This piece joins a tractor's tiller arm to its pivot and takes the blow at the upright stop. The pivot is the origin, x runs along the arm, z out of its upper side.

The arm is a steel tube, 70 wide and 50 high, centred on x and starting at x 40. The pivot pin is 16 mm and must turn with the arm. The bearing faces beside it are 70.4 apart. An 18 mm gas spring and its bracket enter from below and run into the tube. The tilt range is 42° to 90° above level. At 42°, nothing straight below the pivot or on the arm's side of it may hang lower than 22 under it. At 90° a polyurethane buffer, 40 wide, with its face at z 19, must be met between x −37 and −60, with 4,900 N.

Indoor use; 150 a year.

The spring has to come in from below, so the section is an upside-down channel. It is 6 mm S235, laser cut, folded, trimmed and welded to the tube, then bored and faced at the pivot. At 70 wide it continues the tube and leaves 0.2 mm to each bearing face. Folding holds that width only to about ±0.5 mm, so it is folded to 70.5 and the cheeks are faced to 70 round the pivot; these faces stay free of paint. The pivot holes end 3 mm from the bends, which would pull them oval, so they are cut to 14 and bored to 16 in line after welding.

A tail runs back to x −60, and the inside of its web meets the buffer. The flat there is 42 wide between the bends, enough for the buffer's 40. The tail keeps lips, 17 deep over all. At x −28, where they begin to deepen, 4,900 N × 20.5 mm = 100 N m gives about 127 MPa. Lips of 17 are too short to fold: at this thickness and an inside radius of 8, the die needs legs of about 35. The blank therefore leaves them 40 deep, and they are cut back to 17 after folding.

The cheeks reach down to z −39 where they meet the tube. Their lower edge is cut 22 from the pivot at 42°, so it lies level at the low stop. A 5 mm hole over the pivot takes a spring pin that locks the pivot pin.

The part in build123d (millimetres):

```python
"""Tiller knuckle."""

import math
from build123d import *

BEND_R = {2: 2, 3: 3, 4: 4, 5: 5, 6: 8, 8: 10}  # inside radius for each thickness of sheet


def sin(angle):
    return math.sin(math.radians(angle))


def cos(angle):
    return math.cos(math.radians(angle))


def tan(angle):
    return math.tan(math.radians(angle))


TILLER_LOW = 42
PIVOT_D = 16
ARM_W = 70
ARM_H = 50
ARM_START = 40
KNUCKLE_T = 6
KNUCKLE_R, KNUCKLE_TAIL, KNUCKLE_LEG = 22, 60, 39  # the tail meets the front buffer 48.5 under the pivot
PIVOT_LOCK = (5, 32)


def side(y=0):
    """Stations and heights, at y; it faces -y."""
    return Plane.XZ.offset(-y)


def across(x=0):
    """Widths and heights, at x; it faces +x, along the arm."""
    return Plane.YZ.offset(x)


def level(z):
    return Plane.XY.offset(z)


def rounded_line(corners, closed=False):
    """Lines through corners (u, v, size): a positive size is a radius, a negative one a chamfer."""
    points = [Vector(*c[0]) if isinstance(c[0], tuple) else Vector(c[0], c[1]) for c in corners]
    sizes = [c[1] if isinstance(c[0], tuple) else c[2] if len(c) > 2 else 0 for c in corners]
    runs = []
    for k, (p, size) in enumerate(zip(points, sizes)):
        a, b = (points[k - 1] - p).normalized(), (points[(k + 1) % len(points)] - p).normalized()
        half = a.get_angle(b) / 2
        if size > 0:
            runs.append((p + a * (size / tan(half)), p + (a + b).normalized() * (size / sin(half) - size), p + b * (size / tan(half))))
        else:
            runs.append((p - a * size, p - b * size) if size else (p,))
    edges = []
    for k, run in enumerate(runs):
        if len(run) > 1:
            edges.append(Edge.make_three_point_arc(*run) if len(run) == 3 else Edge.make_line(*run))
        following = runs[(k + 1) % len(runs)][0]
        if (closed or k < len(runs) - 1) and (following - run[-1]).length > 1e-6:
            edges.append(Edge.make_line(run[-1], following))
    return Wire(edges)


def shifted(points, amounts):
    """An open line's corners, moved to its right."""
    ways = [(Vector(*b[:2]) - Vector(*a[:2])).normalized() for a, b in zip(points, points[1:])]
    rights = [Vector(w.Y, -w.X) for w in (ways[0], *ways, ways[-1])]
    return [tuple(Vector(*p[:2]) + (a + b) * (d / (1 + a.dot(b))))[:2] for p, a, b, d in zip(points, rights, rights[1:], amounts)]


class Outline(BaseSketchObject):
    """A polygon with rounded or chamfered corners."""

    def __init__(self, corners, mode=Mode.ADD):
        face = Face(rounded_line(corners, closed=True))
        super().__init__(face if face.normal_at().Z > 0 else -face, mode=mode)


class Folded(Outline):
    """The section of a bent sheet that lies to the right of a line; a third number is a bend's own inside radius."""

    def __init__(self, line, thickness):
        near, far = [], []
        for k, (p, q) in enumerate(zip(line, shifted(line, [thickness] * len(line)))):
            radii = (0, 0)
            if 0 < k < len(line) - 1:
                a, b, r = line[k - 1], line[k + 1], p[2] if len(p) > 2 else BEND_R[thickness]
                leftward = (p[0] - a[0]) * (b[1] - p[1]) > (p[1] - a[1]) * (b[0] - p[0])
                radii = (r, r + thickness) if leftward else (r + thickness, r)
            near.append((*p[:2], radii[0]))
            far.append((*q, radii[1]))
        super().__init__(near + far[::-1])


def holes(d, points):
    with Locations(*points):
        Circle(d / 2, mode=Mode.SUBTRACT)


def bores(plane, d, points, depth):
    with Locations(*[plane.location * Pos(*p) for p in points]):
        Hole(d / 2, depth)


top, toe = ARM_H / 2, (KNUCKLE_LEG * cos(TILLER_LOW) - KNUCKLE_R) / sin(TILLER_LOW)
with BuildPart() as knuckle:
    with BuildSketch(across(-KNUCKLE_TAIL)):
        Folded([(-ARM_W / 2, -KNUCKLE_LEG), (-ARM_W / 2, top), (ARM_W / 2, top), (ARM_W / 2, -KNUCKLE_LEG)], KNUCKLE_T)
    extrude(amount=KNUCKLE_TAIL + ARM_START)
    with BuildSketch(side()):
        Outline([(ARM_START, top), (-KNUCKLE_TAIL, top), (-KNUCKLE_TAIL, 8), (-KNUCKLE_R, 8, 6), (-KNUCKLE_R, -KNUCKLE_R * tan(45 - TILLER_LOW / 2), KNUCKLE_R), (toe, -KNUCKLE_LEG),
                 (ARM_START, -KNUCKLE_LEG)])
        holes(PIVOT_D, [(0, 0)])
    extrude(amount=ARM_W, both=True, mode=Mode.INTERSECT)
    bores(level(top), PIVOT_LOCK[0], [(0, 0)], KNUCKLE_T)

result = knuckle.part
```
